Two of these guide the crankshaft of a hand coffee grinder, one at each end of a plastic hub, 13 mm across at the top and 14 at the foot, whose seats are 9.5 mm in bore and straight for 3 mm from the end face. The shaft's ground journal is 6.95 mm across; at the upper end a 12 mm collar on the shaft bears down on the part, at the lower end a spring pushes a 13 mm washer up against it with up to 13 N, and a lid with a 13.6 mm hole surrounds the upper one. Cranking is slow and puts up to 35 N sideways on one bearing, coffee dust and washing water get in, there is no oil, and 80,000 are needed a year.

Dry running near food, in water and at hand speed points to acetal. The side pressure is only about 35 / (7 × 5.5) = 0.9 MPa.

The shank is 4 mm long and 9.6 mm across, so it presses into the seat with 0.1 mm. Its end is tapered to start it straight. A flange 13 mm across and 1.5 mm thick takes the thrust of collar or washer, and both of these push the bush home, so the press fit needn't hold it alone. The flange matches the hub's top and leaves 0.3 mm a side in the lid.

Moulding alone won't hold the bore closely enough, so it is moulded with draft and then reamed to 7.08 mm. Pressing in closes it by about 0.04 mm, which leaves 0.09 mm of running play. A 0.4 mm chamfer at the flange leads the shaft into the upper bush.

CAD program (CadQuery, mm):

```python
"""Bush."""

import cadquery as cq

bore_d = 7
press = 0.1
lead_in = 0.4
hub_d = 13
bush_flange = 1.5
edge_r = 0.5
bush_d = 9.5
bush_l = 4
land = 3
bush_bore = bore_d + 0.08  # reamed oversize, since pressing the bush in closes it by 0.04

seat, bore = (bush_d + press) / 2, bush_bore / 2
bush = (
    cq.Workplane("XZ")
    .polyline([
        (bore, -bush_l),
        (seat - lead_in, -bush_l),
        (seat, -land),
        (seat, 0),
        (hub_d / 2, 0),
        (hub_d / 2, bush_flange),
        (bore, bush_flange),
    ])
    .close()
    .revolve(360, (0, 0, 0), (0, 1, 0))
)
bush = bush.faces(">Z").edges(cq.selectors.RadiusNthSelector(-1)).fillet(edge_r)
bush = bush.faces(">Z").edges(cq.selectors.RadiusNthSelector(0)).chamfer(lead_in)

result = bush
```
